Coolant has to reach the work beside a grinding wheel, inside its guard. Take the spindle's axis as origin, x to the right, y to the rear, and heights from the wheel's face. The supply is an upright steel pipe, 26.9 mm outside and 21.7 mm inside, at x 635, y 200. The guard's deck, 259 to 265 mm high, has a 25.2 mm hole at x 400, y -360; deck and guard can be raised by 50 mm, and the guard's lower edge starts at 18 mm. A 40 mm rod stands at x 630, y 77. Wheel and clamps turn within 482 mm radius; the guard's inside is at 599 mm. The jet must land on the chuck, of 533 mm radius round x 0, y -430. Pressure is at most 1 bar. Six a year are needed.

The hole in the deck fixes where the pipe comes down, and the lifting guard fixes its heights. I bend it from 17.2 x 2.3 mm steel pipe, which passes the hole with 4 mm all round and has a 12.6 mm bore. All bends have one radius, 45 mm, so one former does them.

It leaves the supply at 440 mm height and runs out to x 720, which keeps it about 60 mm from the rod. Then it falls to 355 mm and crosses to the hole; with the deck fully raised, 31 mm remain under it. The open end is at 78 mm, 10 mm above the guard's edge at its highest, so the guard always shields it. The jet lands 406 mm from the chuck's axis. The inner end is welded into the supply pipe.

CAD program (FreeCAD, mm):

```python
"""Nozzle pipe."""

import math

import FreeCAD as App
import Part
from FreeCAD import Vector

SPINDLE_Y, WHEEL_Z = 2745, 2340
CHEEK_X = 595
GUARD_Z = (18, 259)
SEGMENT_WEAR = 50  # the guard can be raised so far as the wheel wears
NOZZLE_D, NOZZLE_WALL, NOZZLE_Z, NOZZLE_AT = 17.2, 2.3, 440, (400, -360)  # 3/8 in pipe; its jet lands 406 from the chuck's axis
PIPE_CROSSING = 355
PIPE_BEND = 45
PIPE_STANDOFF = 40
HEAD = Vector(0, SPINDLE_Y, WHEEL_Z)
WHEEL_PIPE = HEAD + Vector(CHEEK_X + PIPE_STANDOFF, 200, 0)


def bent_line(points, radius):
    edges = []
    start = points[0]
    for before, corner, after in zip(points, points[1:], points[2:]):
        a = (before - corner).normalize()
        b = (after - corner).normalize()
        half = a.getAngle(b) / 2
        setback = radius / math.tan(half)
        middle = corner + (a + b).normalize() * (radius / math.sin(half) - radius)
        bend_start = corner + a * setback
        bend_end = corner + b * setback
        edges.append(Part.LineSegment(start, bend_start).toShape())
        edges.append(Part.Arc(bend_start, middle, bend_end).toShape())
        start = bend_end
    edges.append(Part.LineSegment(start, points[-1]).toShape())
    return Part.Wire(edges)


def pipe(points, d, wall, radius):
    path = bent_line(points, radius)
    direction = points[1] - points[0]
    outer = Part.Wire(Part.makeCircle(d / 2, points[0], direction))
    inner = Part.Wire(Part.makeCircle(d / 2 - wall, points[0], direction))
    return path.makePipeShell([outer], True, False).cut(path.makePipeShell([inner], True, False))


def nozzle_run():
    """Out of the supply pipe, round the rod, and down between guard and wheel."""
    x, y, _ = WHEEL_PIPE - HEAD
    return [
        Vector(x + 7, y, NOZZLE_Z),
        Vector(x + 85, y, NOZZLE_Z),
        Vector(x + 85, 20, PIPE_CROSSING),
        Vector(*NOZZLE_AT, PIPE_CROSSING),
        Vector(*NOZZLE_AT, GUARD_Z[0] + SEGMENT_WEAR + 10),
    ]


result = pipe(nozzle_run(), NOZZLE_D, NOZZLE_WALL, PIPE_BEND)
Part.show(result)
```
